Background: a robot's gripper needs a depth camera beside it, looking the same way as the fingers.

- Gripper: flat side wall, 146 mm long. Two M4 threads, 80 mm apart, 28 mm from the gripper's mounting face.
- Camera: a bar 170 × 30 × 36 mm, 220 g. Two M4 threads 80 mm apart in its back, which must lie 10 mm in front of the gripper's mounting face, with the threads 41 mm out from the wall.
- The camera's back is screwed on from the mounting-face side; the wall screws go in from the camera's side, with lock washers 7.6 mm across.
- The arm moves fast, and users bump the camera: 100 N at its screws must not bend the bracket.
- Indoor use, occasional splashes; black, so that it doesn't reflect into the lens.
- Quantity: 400 a year.

Two flat faces at a right angle, each with two holes: one bent strip does it. It is laser cut from 3 mm 5052-H32, which bends without cracking at a 3 mm inside radius, and is painted black.

The strip is 130 mm wide, shorter than gripper and camera, so its ends stay behind both. That width also makes it stiff. A 100 N bump at the camera's screws acts 38 mm from the inner face of the upright leg: 3,800 Nmm over 130 × 3² / 6 = 195 mm³ is about 20 MPa, a small part of the yield strength.

The leg on the gripper is 28 mm high. Its holes lie 7 mm from the free edge, well clear of the bend, so the lock washers sit flat. The other leg reaches 54 mm out and backs nearly the whole depth of the camera. Between camera and upright leg 23 mm stay free for the wall screws' heads.

The part in CadQuery (millimetres):

```python
"""Camera bracket. z = 0 is the gripper's mounting face, with +z toward the fingertips, and y = 25 its side wall: one leg lies on this wall, the other carries the camera."""

import cadquery as cq

CLEARANCE = {2: 2.4, 2.5: 2.9, 3: 3.4, 4: 4.5, 5: 5.5, 6: 6.6, 8: 9}
GRIPPER = dict(width=50)
CAMERA = dict(y=66, screws=80)
BRACKET = dict(width=130, t=3, radius=3, z=7, leg=28, reach=54, screws=80)


def bracket_holes():
    return [(x * BRACKET["screws"] / 2, BRACKET["z"] + BRACKET["leg"] - 7) for x in (-1, 1)]


def camera_holes():
    return [(x * CAMERA["screws"] / 2, CAMERA["y"]) for x in (-1, 1)]


y, z, t = GRIPPER["width"] / 2, BRACKET["z"], BRACKET["t"]
bracket = (
    cq.Workplane("YZ")
    .polyline([
        (y, z),
        (y + BRACKET["reach"], z),
        (y + BRACKET["reach"], z + t),
        (y + t, z + t),
        (y + t, z + BRACKET["leg"]),
        (y, z + BRACKET["leg"]),
    ])
    .close()
    .extrude(BRACKET["width"] / 2, both=True)
)
bracket = bracket.edges("|X").edges(cq.selectors.NearestToPointSelector((0, y + t, z + t))).fillet(BRACKET["radius"])
bracket = bracket.edges("|X").edges(cq.selectors.NearestToPointSelector((0, y, z))).fillet(BRACKET["radius"] + t)

leg_screws = cq.Workplane("XZ", origin=(0, y, 0)).pushPoints(bracket_holes()).circle(CLEARANCE[4] / 2).extrude(-t)
camera_screws = cq.Workplane("XY", origin=(0, 0, z)).pushPoints(camera_holes()).circle(CLEARANCE[4] / 2).extrude(t)

result = bracket.cut(leg_screws).cut(camera_screws)
```
